Speed knob for a lab shaker's sloping control panel, turned by gloved fingers many times a day. Volume is 3,000 a year.

Datum is the panel's surface on the shaft's axis. The potentiometer's shaft is 6 mm in diameter with a flat that leaves 4.5 mm, and it ends 13.35 mm above the panel. The flat is 11 mm long. At mid-travel it faces the user, and the middle dot of the scale lies opposite, straight up the slope. A spill ring round the shaft's hole stands 2.5 mm high, and the knob must turn freely above it. Scale dots start at a radius of 22.7 mm and must stay in view, and the user must see at a glance which dot is set.

The shaft turns through 280° and needs 10 to 30 N mm. The stops are in the potentiometer. The knob goes on by hand from the front, last on the panel, and must not feel loose.

At 35 mm across, the knob asks for at most 30 / 17.5 = 1.7 N at the rim and leaves the scale dots in view. It is moulded in ABS as a cap 12 mm high with 2 mm walls, so it cools evenly. The sides have 2.5° draft.

A stem inside grips the last 6 mm of the shaft. Its bore is 0.2 mm larger than the shaft, with three small crush ribs, one of them on the flat. Each rib is 0.1 mm tight. They take up the spread of bore and shaft, so the knob pushes on by hand and has no play.

The shaft's end meets the inside of the cap, which sets the height: the rim stops 3.35 mm above the panel, 0.85 mm clear of the spill ring. A raised pointer, 2 mm wide and 0.8 mm high, runs from the middle almost to the edge, and can be felt through a glove. It lies opposite the flat, so at mid-travel it points to the middle dot.

The part in build123d (millimetres):

```python
"""Knob. z = 0 is its rim, 3.35 mm above the panel's surface; z points away from the panel."""

from math import radians, tan
from build123d import *

DRAFT = 0.75
BOSS_DRAFT = 1.5
KNOB_D = 35
KNOB_H = 12
KNOB_WALL = 2
POT_SHAFT = 6
POT_FLAT = 4.5
KNOB_GRIP = 6


def slope(angle):
    return tan(radians(angle))


def boss(place, d, height, draft=BOSS_DRAFT):
    """A round cone that stands on place; it widens upward by the draft, or narrows if the draft is negative."""
    return place * Solid.make_cone(d / 2, d / 2 + height * slope(draft), height)


def drafted(face, height, draft=DRAFT):
    """A face drawn out along its normal; it narrows by the draft."""
    with BuildPart() as body:
        extrude(face, height, taper=draft)
    return body.part


def pot_section(grow=0):
    """The potentiometer's flatted 6 mm shaft."""
    with BuildSketch() as section:
        Circle((POT_SHAFT + grow) / 2)
        with Locations((0, POT_SHAFT / 2 - POT_FLAT - grow / 2)):
            Rectangle(POT_SHAFT * 2, POT_SHAFT, align=(Align.CENTER, Align.MAX), mode=Mode.SUBTRACT)
    return section.sketch


inside = KNOB_H - KNOB_WALL
with BuildPart() as knob:
    add(boss(Pos(), KNOB_D, KNOB_H, -2.5))
    fillet(knob.faces().sort_by(Axis.Z)[-1].edges(), 0.6)
    add(boss(Pos(), KNOB_D - 2 * KNOB_WALL, inside, -2.5), mode=Mode.SUBTRACT)
    add(drafted(Pos(0, 0, inside) * Rot(0, 180, 0) * pot_section(3), KNOB_GRIP))
    with BuildSketch(Plane.XY.offset(inside)):
        add(pot_section(0.2))
        # three crush ribs, one on the flat, each 0.1 tight
        with Locations(*PolarLocations(POT_SHAFT / 2 + 0.4, 2, 45, 180).locations, (0, POT_SHAFT / 2 - POT_FLAT - 0.4)):
            Circle(0.5, mode=Mode.SUBTRACT)
    extrude(amount=-KNOB_GRIP, mode=Mode.SUBTRACT)
    # the pointer
    with BuildSketch(Plane.XY.offset(KNOB_H)):
        with Locations((0, KNOB_D / 4 - 1)):
            SlotOverall(KNOB_D / 2 - 0.6, 2, rotation=90)
    extrude(amount=0.8, taper=20)

result = knob.part
```
